Design the part that fixes a skateboard truck to its deck. Datum: middle of the hole pattern on the deck face; y along the board, z away from the deck.

- Deck screws, 10-32 or M5, at x ±20.64, y ±26.99. Their nuts sit on your part and need room for a socket 13 mm across its outside.
- A kingpin, its 15 x 4.5 mm head bearing at y 23, z 8, leans 15° from upright, top towards −y. It is 9.53 mm thick, with splines 9.75 mm over the first 14 mm, and is pressed in from the deck side. The head must stay below the deck face.
- A 25 mm bushing (spares reach 25.4) stands square on the pin, 15 mm from the head.
- A round-ended plastic cup, 16.2 mm outside, centres at y −18.4, z 10.2, leaning 20°, top towards +y. Its 17.5 mm rim starts 3.5 mm above that centre.

A landing puts 2,900 N on the cup and 1,100 N on the bushing, or sideways on the pin 29.75 mm from its head. We need 100,000 a year.

Three tilted seats on a flat flange suit a casting: A356, gravity die cast deck face down with about 2° of draft or more, then T6. The holes, bushing seat, bore and socket are machined, since their places and angles set the fit and the steering.

The flange is 52 x 78 x 4.5 mm with 5.3 mm holes. The housing narrows behind the bushing for the nuts' socket.

The pin's bore is 9.55 mm, so the splines bite 0.1 mm a side. With 1,100 N sideways over 13.3 mm of spline, the bore's edge sees 1,100 / (9.75 x 13.3) x (1 + 6 x 22.4 / 13.3) = 94 MPa, against 165 for the alloy. The head's pocket has a long mouth because the head enters aslant, and the head ends almost 2 mm below the deck face.

The bushing sits in a recess 25.4 mm across and 2 mm deep, which holds it without a washer. The socket is 15.88 mm, a 0.3 mm press on the cup. A pocket from the deck side thins the heavy middle.

The model, in FreeCAD:

```python
"""Baseplate."""

from math import cos, radians, sin, tan

import FreeCAD as App
import Part
from FreeCAD import Vector

INCH = 25.4
AXLE_Y, AXLE_Z = -9, 52  # the truck's axle, from the middle of the hole pattern and from the deck
WEB_LEAN, PIVOT_LEAN, KINGPIN_LEAN = 10.5, 20, 15  # from upright
HEAD_Y, HEAD_Z = 23, 8  # where the kingpin's head bears
DRAFT = 3
SEAT_D = INCH  # the bushing seat takes standard skate bushings, up to 1 inch across
HOLES_X, HOLES_Y, HOLE_D = 41.28, 53.98, 5.3  # standard deck pattern, for 10-32 screws or M5 (ISO 273 fine)
PLATE_W, PLATE_L, PLATE_T, PLATE_Y = 52, 78, 4.5, -1.5
PLATE_R, PLATE_EDGE_R = 5, 0.5
PANEL_W, PANEL_L, PANEL_R, PANEL_DEPTH, PANEL_DRAFT = 7.5, 44, 3.5, 0.6, 20
RIDGE_H, RIDGE_FOOT_R, RIDGE_EDGE_R = 30, 2.5, 0.8
RIDGE_ROWS = [(-42, 6.5, 12), (-33, 11.5, 10), (-24, 13.5, 11), (-14, 12.5, 13), (-4, 10.5, 12),
              (4, 12, 6), (12, 14.5, 2), (20, 15.2, 2), (28, 12.4, 2), (36, 10, 2), (44, 10, 2)]  # y, half width, lean of the flanks; the tail narrows for a socket on the deck nuts
BOSS_Y = 19  # nose and tail are round about this upright
NOSE = [(59, 4.4), (46, 18), (40.5, 32)]  # radius, z of the crowned ramp before the pivot socket
TAIL = [(17.8, 4.3), (16, 6.5), (14.8, 32)]  # radius, z behind the bushing seat
SADDLE = (-2.5, 11.5)  # y, z of the dip between socket and bushing seat
SOCKET_D, SOCKET_DEPTH = 5 / 8 * INCH, 3.5  # depth to the centre of its round floor
SEAT_H, SEAT_DEPTH = 15, 2  # built-in lower cup, spot-faced square to the kingpin; it needs no washer
KINGPIN_BORE = 9.55  # 3/8 inch reamer, a thousandth over
HEAD_POCKET_Y, HEAD_POCKET_L = HEAD_Y + 1, 20  # its mouth is long, so that the head slides in aslant
HEAD_PLAY, HEAD_MOUTH_PLAY, HEAD_POCKET_R = 1, 1.5, 1.5  # a side, at the pocket's floor and mouth; its corner
CORE_OUT_W, CORE_OUT_L, CORE_OUT_Y = 15, 20, 1  # pocket under the saddle
CORE_OUT_H, CORE_OUT_PITCH = 9.5, 27  # its sloping roof
NECK_DEPTH = 33
STUB_L = 10
HEAD_D = 15
RIM_D = 17.5


def tilted(y, z, angle):
    """A frame in the middle plane, turned about x."""
    return App.Placement(Vector(0, y, z), App.Rotation(Vector(1, 0, 0), angle))


AXLE = tilted(AXLE_Y, AXLE_Z, -WEB_LEAN)
KINGPIN = tilted(HEAD_Y, HEAD_Z, KINGPIN_LEAN)
NECK = tilted(0, -NECK_DEPTH, WEB_LEAN - PIVOT_LEAN)  # measured from the axle, toward the pivot cup
PIVOT = AXLE * NECK * tilted(0, -STUB_L, 0)


def slope(degrees):
    return tan(radians(degrees))


def placed(shape, placement):
    shape.Placement = placement
    return shape


def top_edges(shape):
    """The edges of the highest face."""
    return max(shape.Faces, key=lambda face: face.CenterOfMass.z).Edges


def spline(points, start_tangent, end_tangent):
    curve = Part.BSplineCurve()
    curve.interpolate(Points=points, InitialTangent=start_tangent, FinalTangent=end_tangent)
    return curve.toShape()


def rounded_rectangle(width, length, radius, z):
    x, y = width / 2 - radius, length / 2 - radius
    arcs = [
        Part.Arc(Part.Circle(Vector(cx, cy, z), Vector(0, 0, 1), radius), radians(start), radians(start + 90))
        for cx, cy, start in [(x, y, 0), (-x, y, 90), (-x, -y, 180), (x, -y, 270)]
    ]
    edges = []
    for arc, following in zip(arcs, arcs[1:] + arcs[:1]):
        edges += [arc.toShape(), Part.LineSegment(arc.EndPoint, following.StartPoint).toShape()]
    return Part.Wire(edges)


def drafted_block(width, length, radius, height, draft):
    """A rounded block that narrows from z = 0 to its height, up or down."""
    inset = abs(height) * slope(draft)
    base = rounded_rectangle(width, length, radius, 0)
    end = rounded_rectangle(width - 2 * inset, length - 2 * inset, radius - inset, height)
    return Part.makeLoft([base, end], True, True)


def ridge_section(y, half, lean):
    """Leaning flanks that run out into the flange in a fillet."""
    foot = PLATE_T - 0.15
    half_turn = 45 - lean / 2
    run = RIDGE_FOOT_R * slope(half_turn)
    toe_x = half + run
    right = [
        Vector(toe_x, y, PLATE_T / 2),
        Vector(toe_x, y, foot),
        Vector(toe_x - RIDGE_FOOT_R * sin(radians(half_turn)), y, foot + RIDGE_FOOT_R * (1 - cos(radians(half_turn)))),
        Vector(half - run * sin(radians(lean)), y, foot + run * cos(radians(lean))),
        Vector(half - (RIDGE_H - foot) * slope(lean), y, RIDGE_H),
    ]
    left = [Vector(-point.x, point.y, point.z) for point in right]
    curves = [
        Part.LineSegment(right[0], right[1]),
        Part.Arc(right[1], right[2], right[3]),
        Part.LineSegment(right[3], right[4]),
        Part.LineSegment(right[4], left[4]),
        Part.LineSegment(left[4], left[3]),
        Part.Arc(left[3], left[2], left[1]),
        Part.LineSegment(left[1], left[0]),
        Part.LineSegment(left[0], right[0]),
    ]
    return Part.Wire([curve.toShape() for curve in curves])


def ridge_end(points, foot_slope, side):
    """Half a body of revolution about the boss, with a hollow foot."""
    toe, knee, top = [Vector(side * radius, BOSS_Y, z) for radius, z in points]
    ramp = spline([toe, knee], Vector(-side, 0, foot_slope), top - knee)
    rest = Part.makePolygon(
        [knee, top, Vector(0, BOSS_Y, top.z), Vector(0, BOSS_Y, 0), Vector(toe.x, BOSS_Y, 0), toe]
    )
    profile = Part.Face(Part.Wire([ramp] + rest.Edges))
    return profile.revolve(Vector(0, BOSS_Y, 0), Vector(0, 0, 1), 180)


def baseplate_casting():
    """The baseplate before its holes, socket and bushing seat are cut."""
    # socket face, saddle and seat face
    socket_face = [PIVOT.multVec(Vector(0, y, SOCKET_DEPTH)) for y in (-20, RIM_D / 2 + 0.5)]
    seat_face = [KINGPIN.multVec(Vector(0, y, SEAT_H + SEAT_DEPTH)) for y in (-SEAT_D / 2 - 2.5, 30)]
    saddle = spline(
        [socket_face[1], Vector(0, *SADDLE), seat_face[0]], Vector(0, 1, -slope(PIVOT_LEAN)), Vector(0, 1, 2)
    )
    rest = Part.makePolygon([*seat_face, Vector(0, 0, 2 * RIDGE_H), *socket_face])
    profile = Part.Face(Part.Wire([saddle] + rest.Edges))
    above = profile.translated(Vector(-PLATE_W / 2, 0, 0)).extrude(Vector(PLATE_W, 0, 0))

    ridge = Part.makeLoft([ridge_section(*row) for row in RIDGE_ROWS], True, False, False, 8)
    ridge = ridge.common(ridge_end(NOSE, 0.45, -1).fuse(ridge_end(TAIL, 0.3, 1))).cut(above)

    housing = App.BoundBox(-PLATE_W, -PLATE_L / 2, 2 * PLATE_T, PLATE_W, AXLE_Y, RIDGE_H)
    plate = drafted_block(PLATE_W, PLATE_L, PLATE_R, PLATE_T, DRAFT).translated(Vector(0, PLATE_Y, 0))
    plate = plate.makeFillet(PLATE_EDGE_R, top_edges(plate)).fuse(ridge)
    plate = plate.makeFillet(RIDGE_EDGE_R, [edge for edge in plate.Edges if housing.isInside(edge.CenterOfMass)])

    panels = [  # sunk side panels
        drafted_block(PANEL_W, PANEL_L, PANEL_R, -PANEL_DEPTH, PANEL_DRAFT).translated(Vector(x, 0, PLATE_T))
        for x in (-HOLES_X / 2, HOLES_X / 2)
    ]

    pocket_floor = placed(Part.Wire([Part.makeCircle(HEAD_D / 2 + HEAD_PLAY)]), KINGPIN)
    pocket_mouth = Part.Ellipse(
        Vector(0, HEAD_POCKET_Y + HEAD_POCKET_L / 2, -1),
        Vector(-HEAD_D / 2 - HEAD_MOUTH_PLAY, HEAD_POCKET_Y, -1),
        Vector(0, HEAD_POCKET_Y, -1),
    )
    head_pocket = Part.makeLoft([pocket_floor, Part.Wire([pocket_mouth.toShape()])], True, True)
    head_pocket = head_pocket.makeFillet(HEAD_POCKET_R, top_edges(head_pocket))

    # a dimple clears the radius under the head
    dimple = placed(Part.makeCone(KINGPIN_BORE / 2 + 0.7, KINGPIN_BORE / 2 - 1.3, 2), KINGPIN)

    roof = tilted(CORE_OUT_Y, CORE_OUT_H, CORE_OUT_PITCH)
    above_roof = placed(
        Part.makeBox(2 * CORE_OUT_L, 2 * CORE_OUT_L, CORE_OUT_L, Vector(-CORE_OUT_L, -CORE_OUT_L, 0)), roof
    )
    core_out = drafted_block(CORE_OUT_W, CORE_OUT_L, 4, 2 * CORE_OUT_H, DRAFT)
    core_out = core_out.translated(Vector(0, CORE_OUT_Y, 0)).cut(above_roof)
    core_out = core_out.makeFillet(2, top_edges(core_out))
    return plate.cut(panels).cut(head_pocket).cut(dimple).cut(core_out)


def ball_end(radius, height):
    """A ball at the origin with a shank that rises from it."""
    ball = Part.makeSphere(radius, Vector(0, 0, 0), Vector(0, 0, 1), -90, 0, 360)
    return ball.fuse(Part.makeCylinder(radius, height))


holes = [
    Part.makeCylinder(HOLE_D / 2, PLATE_T, Vector(x, y, 0))
    for x in (-HOLES_X / 2, HOLES_X / 2)
    for y in (-HOLES_Y / 2, HOLES_Y / 2)
]
seat = placed(Part.makeCylinder(SEAT_D / 2, SEAT_DEPTH, Vector(0, 0, SEAT_H)), KINGPIN)
bore = placed(Part.makeCylinder(KINGPIN_BORE / 2, SEAT_H + SEAT_DEPTH), KINGPIN)
socket = placed(ball_end(SOCKET_D / 2, SOCKET_DEPTH + 1), PIVOT)

result = baseplate_casting().cut(holes).cut(seat).cut(bore).cut(socket)
Part.show(result)
```
